This part closes the underside of a regulator's 240 bar valve chamber, carries the poppet's spring and clamps the plastic valve seat.

- Datum is the seat's underside, facing down. The seat is 12 mm across with a 6.8 mm bore, and has a rim to be crushed flat.
- The chamber is 12 mm in diameter to 1.3 mm below datum, widening to 14 mm by 3 mm below. From 18.8 to 20.5 mm below, a cone opens from 14 to 20 mm. Seal metal to metal there.
- A screwed plug pushes up with 18 kN, its flat face 23 mm below datum. The face has a 10.1 mm hexagonal hole. No gas may reach its thread.
- The spring is 6.4 mm across; its lower end rests 11.7 mm below datum. The 6.5 mm poppet head dips 2.5 mm below datum.
- Gas enters sideways by a 5 mm hole, 14 mm below datum, and needs well over 5 mm² up to the poppet.
- High-purity gas and vacuum, Ra 0.25 µm; proof 360 bar.
- 3,000 a year.

One turned piece does all three jobs, so no thread is needed in the gas. It is 316L, polished and electropolished for the purity asked.

The 17 mm foot has a shoulder rounded to 1.5 mm. In the cone it touches on a single 15.5 mm circle, which seals better than two cones that must match. At 360 bar the gas pushes down with 189 mm² x 36 MPa = 6.8 kN, well under the plug's 18 kN. The plug bears on about 127 mm² of the foot, at 140 MPa.

The metal shoulder sets the height, and the seat's soft rim takes up the tolerance at the top.

The column is 11.9 mm across, which leaves a ring-shaped passage in the 14 mm chamber. Gas can go round it to the two 6 mm windows, so these needn't be lined up with the inlet. Inside, the 8 mm bore leaves 18 mm² round the spring and clears the poppet's head. A 6.6 mm nest, 1 mm deep, centres the spring.

The model, in build123d:

```python
"""Spring holder. The round shoulder of its foot seals in the body's cone, and its top clamps the seat.

The part stands on z = 0, its foot's underside, with z upward; the brief's datum is at z = 23.
SEAL_CONE_Z, SEAT_Z, POPPET_Z, SMALL_Z and HOLDER_Z are heights above the body's underside, which lies 12 mm below the foot's.
"""

from math import cos, radians, tan
from build123d import *

EDGE = 0.4
SEAL_CONE_D, SEAL_CONE_Z, SEAL_SLOPE = 20, 14.5, 30  # the cone in which the spring holder seals
SEAT_Z = 35
SEAT_BORE = 3
SEAT_EDGE = 7
SEAT_ANGLE = 118
POPPET_D = 6.5
POPPET_H = 7.5
POPPET_ANGLE = 110
HOLDER_FOOT, FOOT_T, FOOT_ROUND, HOLDER_D, HOLDER_BORE, WINDOW_D = 17, 4, 1.5, 11.9, 8, 6
SMALL_L = 10
NEST_D = 6.6
NEST_H = 1
CONE_SLOPE, SEAT_SLOPE = (1 / tan(radians(angle / 2)) for angle in (POPPET_ANGLE, SEAT_ANGLE))
POPPET_Z = SEAT_Z + SEAT_EDGE - (POPPET_D - SEAT_BORE) / 2 * CONE_SLOPE - POPPET_H
SMALL_Z = POPPET_Z - SMALL_L
HOLDER_Z = SEAL_CONE_Z + ((SEAL_CONE_D - HOLDER_FOOT) / 2 + FOOT_ROUND) * tan(radians(SEAL_SLOPE)) - FOOT_ROUND / cos(radians(SEAL_SLOPE)) + FOOT_ROUND - FOOT_T
HOLDER_H, NEST_Z = SEAT_Z - HOLDER_Z, SMALL_Z - HOLDER_Z
WINDOW_Z = NEST_Z + NEST_H + WINDOW_D / 2 + EDGE
UP = (Align.CENTER, Align.CENTER, Align.MIN)


def rod(d, z0, z1, mode=Mode.ADD):
    """A round step on the axis."""
    with Locations((0, 0, z0)):
        Cylinder(d / 2, z1 - z0, align=UP, mode=mode)


def bore(d, z0, z1):
    rod(d, z0, z1, Mode.SUBTRACT)


def rims(builder, *places):
    """The round edges at each (diameter, z)."""
    rounds = builder.edges().filter_by(GeomType.CIRCLE)
    return [e for e in rounds for d, z in places if abs(2 * e.radius - d) < 1e-3 and abs(e.arc_center.Z - z) < 1e-3]


with BuildPart() as holder:
    rod(HOLDER_FOOT, 0, FOOT_T)
    rod(HOLDER_D, FOOT_T, HOLDER_H)
    fillet(rims(holder, (HOLDER_FOOT, FOOT_T)), FOOT_ROUND)
    bore(HOLDER_BORE, NEST_Z + NEST_H, HOLDER_H)
    bore(NEST_D, NEST_Z, HOLDER_H)
    chamfer(rims(holder, (HOLDER_FOOT, 0), (HOLDER_D, HOLDER_H)), EDGE / 2)
    with Locations(Plane((0, 0, WINDOW_Z), z_dir=(1, 0, 0))):
        Hole(WINDOW_D / 2)

result = holder.part
```
